We need a lid for the small switch housing beside an arm-worn battery. It carries the main switch and the charging socket. Measure from the middle of the housing's bottom edge, x across and y up, in mm.

The housing's outline runs through (27.3, 0), (27.3, 18), (-10.3, 30), (-27.3, 13) and (-27.3, 0), with corners of 1.5 and walls of 1.8. Two bosses of 7 diameter, flush with its mouth, take M2.5 screws at (-22.5, 4.8) and (22.5, 14.2).

The rocker switch sits at (11.5, 8). Its cut-out is 13.5 x 8.5, and its snap wedges bear 1.8 under the rim. The socket sits at (0.5, 18.5). It has an M8 neck with flats 7.3 apart, parallel to x, and a nut 10 across flats behind. Loads are finger presses and the charger's plug. Indoor use, 20 a year.

The switch settles the thickness: its wedges bear 1.8 mm under the rim, so the plate is 1.8 mm. At 20 a year it is printed in PA12 powder, with no tool.

The plate takes the housing's outline, with a 0.5 mm chamfer round its face. Behind it a lip 1.2 mm wide and 1.5 mm deep runs 0.3 mm inside the housing's walls and guides the lid in. The screws hold it and set its place, as they have only 0.2 mm of play in their holes. The lip is left out at both bosses, which stand in its way. It also stops at the socket: there its inner face would lie 4.4 mm from the socket's middle, and the nut needs 5.8 mm to turn.

The socket's hole is 8.3 mm with flats 7.6 mm apart, so the neck can't turn while the nut is tightened or a plug is twisted. The switch's opening is 13.8 x 8.7 mm, a little over its cut-out to allow for the print. The screw holes are 2.9 mm.

The model, in OpenSCAD:

```openscad
// Switch lid. It carries the main switch and the charging socket; a lip guides it into the housing
$fn = 96;

PRINT_PLAY = 0.5;
CELL_W = 50;
HOLDER_WALL = 1.8;
HOLDER_W = CELL_W + 2 * (PRINT_PLAY + HOLDER_WALL);
HOUSING = [[HOLDER_W / 2, 0], [HOLDER_W / 2, 18], [17 - HOLDER_W / 2, 30], [-HOLDER_W / 2, 13], [-HOLDER_W / 2, 0]];
LID_SCREWS = [[-22.5, 4.8], [22.5, 14.2]];
LID_BOSS_D = 7;
LID_LIP = [1.2, 1.5];  // width, depth
LID_CHAMFER = 0.5;
MAIN_SWITCH = [13.5, 8.5];
MAIN_SWITCH_SEAT = [11.5, 8, HOLDER_WALL];
JACK = [0.5, 18.5];  // 3.5 x 1.35 barrel socket with an M8 x 0.75 neck
JACK_NECK = 8;
JACK_FLATS = 7.3;
FAR = 120;  // beyond any piece
eps = 0.01;


// A rocker's cut-out
module switch_hole(size) {
    cube([size.x + 0.3, size.y + 0.2, 2 * (HOLDER_WALL + 0.5)], center = true);
}

module housing_section(inset = 0) {
    r = max(1.5 - inset, 0.5);
    offset(r = r)
        offset(delta = -inset - r)
            polygon(HOUSING);
}

module plate() {
    hull() {
        linear_extrude(HOLDER_WALL - LID_CHAMFER)
            housing_section();
        linear_extrude(HOLDER_WALL)
            housing_section(LID_CHAMFER);
    }
}

module lip() {
    translate([0, 0, -LID_LIP[1]])
        linear_extrude(LID_LIP[1] + eps)
            difference() {
                housing_section(HOLDER_WALL + 0.3);
                housing_section(HOLDER_WALL + 0.3 + LID_LIP[0]);
                for (p = LID_SCREWS)
                    translate(p)
                        square([LID_BOSS_D + 3, LID_BOSS_D + 5], center = true);
                translate([JACK.x - 15 / 2, JACK.y])
                    square(15);
            }
}

module jack_and_screw_holes() {
    translate([0, 0, -eps])
        linear_extrude(HOLDER_WALL + 2 * eps) {
            translate(JACK)
                intersection() {
                    circle(JACK_NECK / 2 + 0.15);
                    square([FAR, JACK_FLATS + 0.3], center = true);
                }
            for (p = LID_SCREWS)
                translate(p)
                    circle(1.45);
        }
}

difference() {
    union() {
        plate();
        lip();
    }
    jack_and_screw_holes();
    translate(MAIN_SWITCH_SEAT)
        switch_hole(MAIN_SWITCH);
}
```
